A stepper motor drives a soft ring that feeds enamelled wire, and your piece joins the two. Take the top of the motor's deck as zero, heights upward. The shaft is 5 mm in diameter, with a flat 2 mm from its axis, and ends at +16. The flat begins at -2. The motor's pilot ends at -6, and the shaft comes up through a 22 mm hole in the deck.

The wire runs at +9. The ring is silicone, 7 bore, 15 outside and 9 long; it wants a rigid 8 mm seat centred on the wire, and must not climb off it. A lever comes within 11 mm of the axis, from 0 to +4.

The motor's peak torque is 0.28 N m, in both directions. The nip presses on the ring with 15 N. The ring is a wearing part and gets changed by hand. We need 200 a year.

Everything sits on one axis, so this is a turned piece, with the bore reamed in the same holding to run true with the seat. I choose 303 stainless, which turns freely and needs no coating beside the wire.

The seat is 8 in diameter from +4.5 to +13.5, centred on the wire at +9. Over the 5.02 bore that leaves a wall of 1.5 mm, too thin for a set screw. Below it the hub therefore widens to a 12 mm collar, which gives an M3 thread about 3.5 mm of length. The collar reaches down to -3, still 3 mm above the motor's pilot, and passes the lever with 5 mm to spare. The set screw stands at +1.9 and presses on the shaft's flat, so torque does not rely on friction alone.

The collar stops the ring from below. A lip 10.5 in diameter and 1 mm high stops it from above, yet the ring still stretches over it by hand. The lip's top edge is chamfered to help that.

CAD program (FreeCAD, mm):

```python
"""Roller hub."""

import FreeCAD as App
import Part
from FreeCAD import Vector

UP = Vector(0, 0, 1)
FRONT = Vector(0, -1, 0)
ORIGIN = Vector(0, 0, 0)

LEAD_IN = 0.3
ROD_Z = 25
BUSH_H = 11
CARRIAGE_T = 10
CARRIAGE = (17, 84, ROD_Z + BUSH_H)
TABLE = CARRIAGE[2] + CARRIAGE_T  # the carriage's top
LANE_Z = 113
HEAD_H = 58
HEAD = (145, 95, TABLE + HEAD_H)
LANE_H = LANE_Z - HEAD[2]
TYRE_H = 9
TYRE_SEAT = 8
TYRE_Z = LANE_H - TYRE_H / 2
SHAFT_D = 5
SHAFT_L = 24
COLLAR_D, COLLAR_Z, GRUB_Z, ROLLER_TOP, HUB_BORE = 12, -3, 1.9, TYRE_Z + TYRE_H + 1, SHAFT_D + 0.02


def turned(profile, at=ORIGIN):
    """Revolves (radius, height) corners about UP."""
    points = [at + Vector(r, 0, z) for r, z in profile]
    face = Part.Face(Part.makePolygon(points + points[:1]))
    return face.revolve(at, UP, 360)


def tap(at, out, size, depth):
    """A thread at its major diameter."""
    return Part.makeCylinder(size / 2, depth, at, -out)


HUB_PROFILE = [(0, COLLAR_Z), (COLLAR_D / 2, COLLAR_Z), (COLLAR_D / 2, TYRE_Z), (TYRE_SEAT / 2, TYRE_Z), (TYRE_SEAT / 2, TYRE_Z + TYRE_H),
               (5.25, TYRE_Z + TYRE_H), (5.25, ROLLER_TOP - 0.5), (4.75, ROLLER_TOP), (0, ROLLER_TOP)]
SHAFT_BORE = [(0, 0), (HUB_BORE / 2 + LEAD_IN, 0), (HUB_BORE / 2, LEAD_IN), (HUB_BORE / 2, SHAFT_L), (0, SHAFT_L)]

hub = turned(HUB_PROFILE)
hub = hub.cut(turned(SHAFT_BORE, Vector(0, 0, COLLAR_Z)))
hub = hub.cut(tap(Vector(0, -COLLAR_D / 2, GRUB_Z), FRONT, 3, 4.2))

result = hub
Part.show(result)
```
